I need a bell crank that turns a piston rod's pull into a jaw's sideways push, one to one. Two go in each gripper: 2,000 a year.

The datum is its pivot, a hardened 2 mm pin. The rod's axis passes 12 mm to one side of the pin. The rod has a groove 3.6 mm wide with a 3 mm neck, and at mid stroke the groove is level with the pin. The jaw's socket is also 3.6 mm wide. At mid stroke the lever's end should sit in it 9.7 mm ahead of the pin and 2 mm further from the rod's axis than the pin is.

The rod moves 1 mm either way from there. The lever lives in a room 3.2 mm high, whose rear wall is 3.15 mm behind the pin. If one jaw jams at full pressure, each arm of its lever sees 108 N. It is greased once and then works in dusty air.

One to one means equal arms. The jaw's arm is given as 9.7 mm, so the rod's arm is 9.7 mm too, and its end works in the groove 2.3 mm from the rod's axis. The tip is cut flat 0.5 mm past its centre; left round, it would hit the neck.

Both ends are 3.5 mm rounds, which roll and slide in the 3.6 mm slots with 0.1 mm of play. The lever is 3 mm thick for the 3.2 mm room, and its 6 mm hub clears the rear wall by 0.15 mm.

The jaw's arm is the slimmer one, 2.2 mm wide. At its root 108 N acts 6.7 mm away, so the stress is 108 x 6.7 / 2.42 = 300 MPa. Strength is easy, but wear isn't, so it is milled from 450 HB plate, which needs no hardening that could warp it. The pivot hole is reamed to 2.03 mm.

The model, in OpenSCAD:

```openscad
// Lever.

$fn = 96;

eps = 0.01;

lead = 0.3;         // lead-in of the pivot hole, at both faces
pin_slip_d = 2.03;  // pivot hole, which turns on the 2 mm pin
arm = 9.7;
arm_offset = 2;
arm_w = 2.2;
lever_t = 3;
lever_hub_d = 6;
lever_fillet = 1.6;
arm_root_w = 4;
arm_taper = 5;      // of the arm toward the rod
knuckle_d = 3.5;
knuckle_tip = 0.5;

// At mid stroke: one arm points to the rod (-y), the other to the jaw's socket (-x).
module lever_outline() {
    hub = lever_hub_d / 2;
    root = arm_root_w / 2;
    end = root - arm * tan(arm_taper);

    difference() {
        // Fillet the inner corners
        offset(r = -lever_fillet) offset(delta = lever_fillet) {
            circle(hub);
            translate([-arm, hub - arm_w]) square([arm, arm_w]);
            polygon([[-root, 0], [-end, -arm], [end, -arm], [root, 0]]);
            for (p = [[-arm, arm_offset], [0, -arm]])
                translate(p) circle(d = knuckle_d);
        }
        translate([-knuckle_d / 2, -arm - knuckle_tip - knuckle_d])
            square(knuckle_d);
    }
}

// A through hole with a 45 degree lead-in at both faces.
module pivot_hole(d, depth) {
    r = d / 2;
    h = depth / 2;
    rotate_extrude()
        polygon([
            [0, -h - eps],
            [r + lead + eps, -h - eps],
            [r, -h + lead],
            [r, h - lead],
            [r + lead + eps, h + eps],
            [0, h + eps]
        ]);
}

difference() {
    linear_extrude(lever_t, center = true) lever_outline();
    pivot_hole(pin_slip_d, lever_t);
}
```
